Two of these plates form the tower of a small hand-worked excavator arm and carry its pivots.

Measured from the middle of the foot, on the base's top face:
- The boom's 2 mm rod passes 108 mm up. A 6 mm washer bears on the plate there.
- The lifting cylinder's 2 mm rod passes 37.5 mm up and 7 mm ahead. Both rods must turn freely.
- A cross plate enters 12.5 mm up, with a level tab 11 mm long and 2.5 mm thick.
- The base is 2.5 mm thick and has a slot 19.8 x 2.4 mm centred under the foot. Nothing may stick out below it.

With the arm jammed, 7.8 N pulls down 151 mm ahead of the foot's middle, shared by the two plates. Joints hold without glue. The plates are used indoors; 40,000 are needed a year. They come in the kit's plywood sheet, held by small bridges, and are pressed out by hand.

The jammed arm tries to rock the plate off the base, so the foot is wide: 37 mm, tapering to 24 mm at the top. About the foot's front corner, each tab is pulled with 3.9 N x 132.5 / 18.5 = 28 N. A narrower foot would raise that. Bending at the foot is only 3.9 x 151 / 570 mm³, about 1 MPa, so 2.5 mm plywood is enough.

The laser cuts outline, holes and slot in one pass, and leaves three bridges to the sheet. Their stubs stand 0.2 mm out from the sloping edges, clear of every joint. The foot tab is 20 x 2.5 mm, slightly larger than its slot and flush below. Its corners are chamfered 0.4 mm so that it starts by hand. The cross plate's slot is 10.8 mm long and grips the 11 mm tab by its ends. Rod holes are 2.3 mm. The top stands 9.5 mm above the upper rod, which gives the washer a full seat.

The model, in CadQuery:

```python
"""Tower side."""

import math

import cadquery as cq

PLY = 2.5  # basswood craft plywood; the slots are cut to the sheet's true thickness
GRIP = 0.2  # a tab is this much longer than its slot
TAB_LEAD = 0.4  # lead-in on a tab's corners
NIB_R = 0.2  # stubs of the bridges to the press-out sheet, near the points below
TOWER_NIBS = [(17, 27), (13, 92), (-15, 60)]
ROD_D = 2
PIVOT_HOLE = ROD_D + 0.3  # running play
TOWER_H, TOWER_FOOT, TOWER_TOP, TOWER_R = 117.5, 37, 24, 5
FOOT_TAB = 20
WIDE_TAB = 11
FLOOR_H = 12.5
O_HEIGHT = 108
A_AHEAD, A_HEIGHT = 7, 37.5


def on_edge(points):
    """The points of the tower's sloping edges that lie nearest to the given ones."""
    foot = cq.Vector(TOWER_FOOT / 2, 0, 0)
    slope = (cq.Vector(TOWER_TOP / 2, TOWER_H, 0) - foot).normalized()
    nearest = []
    for x, y in points:
        p = foot + slope * (cq.Vector(abs(x), y, 0) - foot).dot(slope)
        nearest.append((math.copysign(p.x, x), p.y))
    return nearest


side = (
    cq.Workplane("XY")
    .polyline([(-TOWER_FOOT / 2, 0), (TOWER_FOOT / 2, 0), (TOWER_TOP / 2, TOWER_H), (-TOWER_TOP / 2, TOWER_H)])
    .close()
    .extrude(PLY)
    .edges("|Z").edges(">Y")
    .fillet(TOWER_R)
)
foot_tab = (
    cq.Workplane("XY")
    .center(0, -PLY / 2)
    .rect(FOOT_TAB, PLY)
    .extrude(PLY)
    .edges("|Z").edges("<Y")
    .chamfer(TAB_LEAD)
)
slot = cq.Workplane("XY").center(0, FLOOR_H).rect(WIDE_TAB - GRIP, PLY).extrude(PLY)
pivots = (
    cq.Workplane("XY")
    .pushPoints([(0, O_HEIGHT), (-A_AHEAD, A_HEIGHT)])
    .circle(PIVOT_HOLE / 2)
    .extrude(PLY)
)
nibs = cq.Workplane("XY").pushPoints(on_edge(TOWER_NIBS)).circle(NIB_R).extrude(PLY)

result = side.union(foot_tab).cut(slot).cut(pivots).union(nibs)
```
